A 10 t welding portal rolls on crane rails. This wheel carries one corner of it on the side that is guided.

1. Rail: flat head 70 mm wide with 4 mm corner chamfers. A toothed rack under the head begins 36 mm below the running surface.
2. Fixed axle, 125 mm above the running surface. The wheel turns on two 6310 bearings (50 x 110 x 27 mm), whose inner rings are held 56 mm apart by a spacer.
3. Separate rollers steer the truck. The wheel must not fight them, but must stay on the rail if they fail.
4. Load 35 kN; speed 170 mm/s.
5. Dust and spatter, -10 to 45 °C.
6. Yearly need: 40.

The axle height gives a tread of 250 mm. On the 62 mm of flat rail the nominal pressure is 35,000 / (250 x 62) = 2.3 N/mm², modest for C45. The wheel is turned from a forged ring, which saves boring out a solid blank.

Two flanges, 18 mm thick and 18 mm high, keep it on the rail and end 18 mm above the rack. The groove between them is 74 mm, so there are 2 mm of play on each side of the head and the rollers do the steering.

The load stands still while the wheel turns, so the outer rings would creep in a loose seat. Each seat is bored to 109.98 mm, a press fit of 0.02 mm, and is 27 mm deep. A rib of 98 mm bore and 56 mm width between the seats gives both outer rings a shoulder and matches the spacer. The whole wheel is 110 mm wide, with the bearings flush.

The model, in build123d:

```python
"""Wheel."""

from build123d import *

WHEEL_D = 250
WHEEL_FLANGE_D = 286
WHEEL_W = 110
WHEEL_GROOVE = 74
WHEEL_BEARING = (50, 110, 27)
BEARING_FIT = 0.02  # interference of a ball bearing's ring on its seat
WHEEL_SEAT = WHEEL_BEARING[1] - BEARING_FIT


def turned(profile, bevel=0):
    """A round piece about z from its half section of (diameter, z); bevel breaks the edges at both ends."""
    with BuildPart() as piece:
        with BuildSketch(Plane.XZ):
            Polygon(*[(d / 2, z) for d, z in profile], align=None)
        revolve(axis=Axis.Z)
        if bevel:
            rims = piece.edges().filter_by(GeomType.CIRCLE).group_by(Axis.Z)
            chamfer(rims[0] + rims[-1], bevel)
    return piece.part


groove = WHEEL_GROOVE

seat, depth, web = WHEEL_SEAT, WHEEL_BEARING[2], WHEEL_BEARING[1] - 12
half = [(web, WHEEL_W / 2 - depth), (seat, WHEEL_W / 2 - depth), (seat, WHEEL_W / 2), (WHEEL_FLANGE_D, WHEEL_W / 2), (WHEEL_FLANGE_D, groove / 2), (WHEEL_D, groove / 2)]

result = turned(half + [(d, -z) for d, z in half[::-1]], 1)
```
